A vacuum gripper hangs 179 mm under a robot's tool flange, and this part joins the two. The flange follows ISO 9409-1-50-4-M6: Ø63 outside, a Ø31.5 H7 centring, four M6 threads on Ø50 and a Ø6 pin hole on the same circle. The gripper's lid is an 8 mm plate with a Ø20 hole in its middle and four Ø6.6 holes on Ø60, for screws from below. A plug of Ø19.9 at the top, and an air tube and a cable below it, run down the centre. The gripper holds a 25 kg carton whose middle lies 226 mm below the lid's upper face, and each swing pushes it sideways with 360 N, six times a minute for years. The tool must come off at the flange with the lid still in place. 200 a year.

The swing bends the stem most just under its upper flange: 360 N × 0.397 m = 143 N m. A Ø30 shaft with a Ø20 bore has a section modulus of 2,130 mm³, so the stress is 67 MPa, and about 105 in the R4 fillets. C45 bears that for ever. A common aluminium such as 6061 would not, and a weld would lie exactly at the worst place. So it is turned from bar in one piece.

The Ø20 bore takes plug, tube and cable. The upper flange is Ø63 x 8 with a Ø31.4 pilot, four Ø6.6 holes and a press-fit hole for the pin. The fillet ends at 19 mm radius and the M6 heads begin at 20, so they sit flat.

The foot is Ø78 x 8 with four M6 threads on Ø60 for the lid. Four Ø11 holes stand in it right under the flange's screws. Before the lid is on, they pass the screws and a straight driver. Later the tool comes off with the lid in place: the 163 mm between the two flanges let an L-key in and the screws out at the side.

The model, in CadQuery:

```python
"""Stem. Turned in one piece with both its flanges; it stands on its foot."""

import cadquery as cq

CLEAR = {3: 3.4, 4: 4.5, 5: 5.5, 6: 6.6, 8: 9, 10: 11, 12: 13.5}
EDGE = 0.5  # lead-in chamfer of turned and bored edges
SLIP = 0.1
SNUG = 0.02
FLANGE_D = 63
FLANGE_PILOT = 31.5
FLANGE_CIRCLE = 50
FLANGE_PIN = (6, 14)
AIR_BORE = 20
STEM_D, STEM_H, STEM_FLANGE_T, STEM_FILLET = 30, 179, 8, 4  # a swing with the carton bends it through 67 MPa, 105 in the fillets: under half of what C45 bears for ever
STEM_FOOT_D, STEM_FOOT_CIRCLE = 78, 60
STEM_PILOT_H, KEY_WAY_D = 4, 11  # the flange's screws and their driver pass through the stem's foot

pilot, neck = FLANGE_PILOT - SLIP, STEM_H - STEM_FLANGE_T

foot = (
    cq.Workplane("XY")
    .circle(STEM_FOOT_D / 2)
    .extrude(STEM_FLANGE_T)
    .edges("%CIRCLE")
    .chamfer(EDGE)
    .faces(">Z")
    .workplane()
    .circle(STEM_D / 2)
    .extrude(neck - STEM_FLANGE_T)
)
flange = (
    cq.Workplane("XY", origin=(0, 0, neck))
    .circle(FLANGE_D / 2)
    .extrude(STEM_FLANGE_T)
    .edges("%CIRCLE")
    .chamfer(EDGE)
    .faces(">Z")
    .workplane()
    .circle(pilot / 2)
    .extrude(STEM_PILOT_H)
    .faces(">Z")
    .edges()
    .chamfer(EDGE)
)

# both ends of the neck are the smallest circles until the bore is made
body = foot.union(flange).edges(cq.selectors.RadiusNthSelector(0)).fillet(STEM_FILLET)
body = (
    body.faces(">Z")
    .workplane(origin=(0, 0, 0))
    .hole(AIR_BORE)
    .faces("<Z or >Z")
    .edges(cq.selectors.RadiusNthSelector(0))
    .chamfer(EDGE)
)

flange_top = cq.Workplane("XY", origin=(0, 0, STEM_H))
foot_top = cq.Workplane("XY", origin=(0, 0, STEM_FLANGE_T))

result = (
    body.copyWorkplane(flange_top)
    .polarArray(FLANGE_CIRCLE / 2, 45, 360, 4)
    .hole(CLEAR[6], STEM_FLANGE_T)
    .copyWorkplane(flange_top)
    .pushPoints([(FLANGE_CIRCLE / 2, 0)])
    .hole(FLANGE_PIN[0] - SNUG, STEM_FLANGE_T)
    .copyWorkplane(foot_top)
    .polarArray(STEM_FOOT_CIRCLE / 2, 0, 360, 4)
    .hole(6, STEM_FLANGE_T)
    .copyWorkplane(foot_top)
    .polarArray(FLANGE_CIRCLE / 2, 45, 360, 4)
    .hole(KEY_WAY_D, STEM_FLANGE_T)
)
```
